- Keeps the outer ring of a robot's waist bearing down in its deck.
- Bearing 30 x 42 x 7 mm, its top flush with the deck. The outer ring's face reaches inward to 38.4 mm diameter.
- A collar, 36 mm in diameter, turns inside with the trunk. A fork sweeps 2.5 mm above the deck.
- The deck is a 52 mm disc with four arms, 10 mm wide, whose middle lines run from the bearing's axis through (±34, -24) and (±28, 52) mm. It can take M2 threads 5.5 mm deep.
- The trunk's two pitch servos can tip the bearing with 12 N m.
- Ten a year, indoors.

With 2.5 mm under a sweeping fork, this has to be a thin plate with nothing standing out of it. I laser it from 1.5 mm 5052 sheet and countersink four M2 screws flush, which leaves 1 mm to the fork.

The 39 mm opening covers the outer ring by 1.5 mm all round, stays off the gap to the balls, and clears the turning collar by 1.5 mm.

The screws sit on a 24 mm radius, where the deck's arms give them metal outside the 21 mm radius of the bearing seat. A 4 mm ear round each screw follows its arm. The tipping moment lifts one side of the ring with about 12 / 0.0405 = 300 N, which the nearest screws share; an M2 steel screw bears that easily.

CAD program (OpenSCAD, mm):

```openscad
// Bearing retainer.

$fn = 192;
eps = 0.01;

// The points and their mirror images across x = 0.
function paired(points) = [for (p = points, s = [1, -1]) [s * p[0], p[1]]];

CLEAR = 2.4;  // M2, ISO 273 medium
SINK = 2.24 * 2;  // M2 countersink for ISO 10642
LIGHT = 1.5;
POSTS = paired([[34, -24], [28, 52]]);
DECK_LIP = 39;
RETAINER_R = 24;
RETAINER_EAR = 4;

RETAINER_SCREWS = [for (at = POSTS) at / norm(at) * RETAINER_R];  // one on each arm of the deck

// Clearance hole from z = 0 down, for a flush screw.
module countersunk(depth) {
    sink_depth = (SINK - CLEAR) / 2;
    translate([0, 0, -depth - eps])
        cylinder(d = CLEAR, h = depth + 2 * eps);
    translate([0, 0, -sink_depth])
        cylinder(r1 = CLEAR / 2, r2 = SINK / 2 + eps, h = sink_depth + eps);
}

// The ring with a band laid round it and the ears at the given points.
module eared_ring(points) {
    hull() {
        circle(r = RETAINER_R);
        for (at = points)
            translate(at) circle(r = RETAINER_EAR);
    }
}

module retainer_outline() {
    eared_ring([RETAINER_SCREWS[0]]);
    eared_ring([RETAINER_SCREWS[1]]);
    eared_ring([RETAINER_SCREWS[2], RETAINER_SCREWS[3]]);
}

module retainer() {
    difference() {
        linear_extrude(LIGHT) retainer_outline();
        translate([0, 0, -eps])
            cylinder(d = DECK_LIP, h = LIGHT + 2 * eps);
        for (at = RETAINER_SCREWS)
            translate([at[0], at[1], LIGHT]) countersunk(LIGHT);
    }
}

retainer();
```
